- Closes the propeller end of an oil-filled thruster motor and carries the shaft's thrust bearings and seal.
- Datum: the end face of the motor tube; plus is toward the propeller.
- The tube is anodised aluminium, 70 mm outside. Its sealing bore is 62 mm, opened to 63.6 mm over the first 10.5 mm. M4 screws come in radially 7 mm inside the mouth: four at 45° to the axes and two at 0° and 180°. The motor runs on 300 V, and these two also earth the cone through the tube, so they need bare metal under their heads and in their threads.
- Shaft: 12 mm. Two bearings, 12 x 28 x 8, lie from -12 to +4, with a 2 mm wave spring and a bore circlip behind them.
- The face seal's fixed ring, 24 mm in diameter, lies from +18 to +24. The propeller's washer begins at +30.
- Thrust 240 N either way; spring preload 280 N.
- Oil at the sea's pressure, sea water outside. All air must leave when it is filled, propeller end up.
- 72 a year.

What matters here is that bearings, seal and tube share one axis. The bore therefore steps down from the motor side, 28 mm, then 24, then 13, so that spigot, bearing seat and seal seat are turned in one chucking. I use 6061, hard anodised like the tube, which avoids a couple between unlike metals. The threads at 0° and 180° are masked and stay bare, since the anodising would cut the cone off from its earth.

The spigot is 18 mm long. Its O-ring groove lies 13 mm from the shoulder, beyond the screw holes. The ring, 63 mm over its cord, passes those holes inside the 63.6 mm relief and is squeezed only in the plain bore.

Thrust toward the propeller goes into the step at +4. The other way it meets the spring's 280 N, which exceeds 240 N, so the bearings stay seated.

Outside, a cone runs from 70 to 40 mm to lead water to the propeller, and ends at +29, 1 mm before the washer. A hole for an M6 bleed screw enters at +14, just under the seal's fixed ring, where the air collects.

CAD program (FreeCAD, mm):

```python
"""Output cone. Stood with the cone up, the motor's air leaves by the bleed screw under the seal.

z runs toward the propeller; the brief's datum, the end face of the motor tube, is at z = 104 (TUBE_L).
"""

import math
import FreeCAD as App
import Part
from FreeCAD import Vector

PITCH = {3: 0.5, 4: 0.7, 5: 0.8, 6: 1.0, 8: 1.25}
CORD_DEPTH = 1.5
CORD_WIDTH = 2.65
EDGE = 0.5  # broken edges and lead-ins
MOTOR_D, TUBE_L, SPIGOT_D, SPIGOT_L, SPIGOT_PLAY = 70, 104, 62, 18, 0.05
RADIAL_Z = 7
GROOVE_Z = 13
RADIAL_TURNS = (45, 135, 225, 315)
BOND_TURNS = (0, 180)
RELIEF_D, RELIEF_L = 63.6, 10  # the bore over the screw holes is wider than the O-ring's 63
SHAFT_D = 12
BEARING_D = 28
BEARING_W = 8
BEARING_Z = 92
PRELOAD_T = 2
BORE_CLIP = 29.4
BORE_CLIP_W = 1.3
SEAL_D = 24
SEAL_END = 128
CONE_END = 133
CONE_TIP = 40
BLEED_Z, BLEED_R, BLEED_SINK_D = 118, 24.5, 11
Y = Vector(0, 1, 0)
Z = Vector(0, 0, 1)
LEAD = 1


def half_section(*corners):
    """The half section of a turned piece, from (diameter, z) corners; a corner's third number is its chamfer."""
    spots = [Vector(c[0] / 2, 0, c[1]) for c in corners]
    points = []
    for i, corner in enumerate(corners):
        spot = spots[i]
        if len(corner) > 2:
            for other in (spots[i - 1], spots[(i + 1) % len(spots)]):
                points.append(spot + (other - spot).normalize() * corner[2])
        else:
            points.append(spot)
    return Part.Face(Part.makePolygon(points + points[:1]))


def groove(d, root, z, width):
    """The corners of a groove in the diameter d, from z over its signed width."""
    return (d, z), (root, z), (root, z + width), (d, z + width)


def polar(r, angle):
    return r * math.cos(math.radians(angle)), r * math.sin(math.radians(angle))


def radial(d, z, turns=RADIAL_TURNS):
    """The mouths of radial holes, each with the direction that points away from the work."""
    return [(Vector(*polar(d / 2, a), z), Vector(*polar(1, a), 0)) for a in turns]


def drill(shape, seats, d, depth):
    """Holes of the given depth; the cutter starts a little outside the mouth."""
    return shape.cut([Part.makeCylinder(d / 2, depth + EDGE, at + out * EDGE, out * -1) for at, out in seats])


def tap(shape, seats, size, depth):
    """A blind thread, with its core hole three pitches deeper."""
    shape = drill(shape, seats, size - PITCH[size], depth + 3 * PITCH[size])
    return drill(shape, seats, size, depth)


PLUG_D, STEP_D = SPIGOT_D - SPIGOT_PLAY, RELIEF_D - 0.1
CORD_ROOT = SPIGOT_D - 2 * CORD_DEPTH
BLEED = Vector(0, BLEED_R, BLEED_Z)


def spigot(root, s):
    """The corners of a spigot from its shoulder past its O-ring; s is the way that it points."""
    step = root + s * RELIEF_L
    return (STEP_D, root), (STEP_D, step, EDGE), (PLUG_D, step), *groove(PLUG_D, CORD_ROOT, root + s * GROOVE_Z, s * CORD_WIDTH)


back = TUBE_L - SPIGOT_L
profile = half_section((PLUG_D, back, LEAD), *spigot(TUBE_L, -1)[::-1], (MOTOR_D, TUBE_L),
                       (MOTOR_D, TUBE_L + 4), (CONE_TIP, CONE_END), (SHAFT_D + 1, CONE_END), (SHAFT_D + 1, SEAL_END), (SEAL_D, SEAL_END),
                       (SEAL_D, BEARING_Z + 2 * BEARING_W, EDGE), (BEARING_D, BEARING_Z + 2 * BEARING_W),
                       *groove(BEARING_D, BORE_CLIP, BEARING_Z - PRELOAD_T, -BORE_CLIP_W), (BEARING_D, back, EDGE))
part = profile.revolve(Vector(0, 0, 0), Z, 360)
part = tap(part, radial(STEP_D, TUBE_L - RADIAL_Z, RADIAL_TURNS + BOND_TURNS), 4, 10)
part = drill(part, [(BLEED + Y * SPIGOT_L, Y)], BLEED_SINK_D, SPIGOT_L)
part = drill(part, [(BLEED, Y)], 6, BLEED_R)

result = part
Part.show(result)
```
